Each terminal of this 12 V switch needs a conductor that goes through the rear cover: a fixed contact inside, a screw connection outside. It carries up to 15 A.

Measure from the contact end. The plastic cover is formed round the conductor and grips it from 0.9 to 4.7 mm. Outside, a ring lug with a 4.3 mm hole goes under an M4 × 8 screw with a 0.8 mm plain washer and a 1 mm spring washer. The lug should sit about 5 mm clear of the plastic. Tightening torque is 1.2 N·m; the conductor must neither turn nor pull out.

Inside, a domed pip of 3 mm radius slides in from the side under a 2.8 N spring. It arrives with its tip 0.5 mm beyond the contact end and has to be lifted on to the contact. Keep within 8 mm diameter. Yearly need: 300,000.

Round, conductive and threaded: free-cutting brass bar, turned complete, knurled, then drilled and tapped from the outer end.

The contact end is a 4.2 mm flat with a 20° ramp round it. The ramp rises 0.51 mm out to the 7 mm foot, enough to lift the pip gently from any side.

The knurled foot ends at 3.7 mm, and a 6.2 mm neck follows up to the cover's outer face. Plastic fills the neck and locks the post against pulling. Against turning, 1.2 N·m puts 343 N on 62 mm² of knurl, or 5.6 MPa in the plastic.

Outside, the post is 7.5 mm across and ends at 9.9 mm, which puts the lug 5.2 mm above the plastic. The thread is 6.5 mm deep. Even without a lug the screw enters only 8 − 1.8 = 6.2 mm, so it clamps before it bottoms. The drilled hole stops 1.7 mm short of the contact face.

CAD program (OpenSCAD, mm):

```openscad
// Terminal post.

$fn = 96;

BASE_END = 46;
POST_D = 7.5;
POST_END = 51.2;
POST_CHAMFER = 0.3;
// the post's knurled foot
FOOT_D = 7;
FOOT_L = 3.7;
WAIST_D = 6.2;
// its end is the fixed contact: it stands out of the plastic, and a ramp lifts the pip on to it
FACE_D = 4.2;
FACE_Z = 41.3;
RAMP = 20;
RAMP_H = (FOOT_D - FACE_D) / 2 * tan(RAMP);
TAP_DEPTH = 6.5;
DRILL_DEPTH = 7.6;
DRILL_POINT = 0.6;
SCREW_D = 4;
SCREW_PITCH = 0.7;

face = BASE_END - FACE_Z;
end = POST_END - FACE_Z;
core = (SCREW_D - SCREW_PITCH) / 2;
eps = 0.01;

module post() {
    rotate_extrude()
        polygon([
            [0, 0], [FACE_D / 2, 0], [FOOT_D / 2, RAMP_H], [FOOT_D / 2, FOOT_L], [WAIST_D / 2, FOOT_L],
            [WAIST_D / 2, face], [POST_D / 2, face], [POST_D / 2, end - POST_CHAMFER],
            [POST_D / 2 - POST_CHAMFER, end], [0, end]
        ]);
}

module tapped_hole() {
    rotate_extrude()
        polygon([
            [0, end + eps], [SCREW_D / 2 + POST_CHAMFER + eps, end + eps], [SCREW_D / 2, end - POST_CHAMFER],
            [SCREW_D / 2, end - TAP_DEPTH], [core, end - TAP_DEPTH],
            [core, end - DRILL_DEPTH], [0, end - DRILL_DEPTH - DRILL_POINT]
        ]);
}

difference() {
    post();
    tapped_hole();
}
```
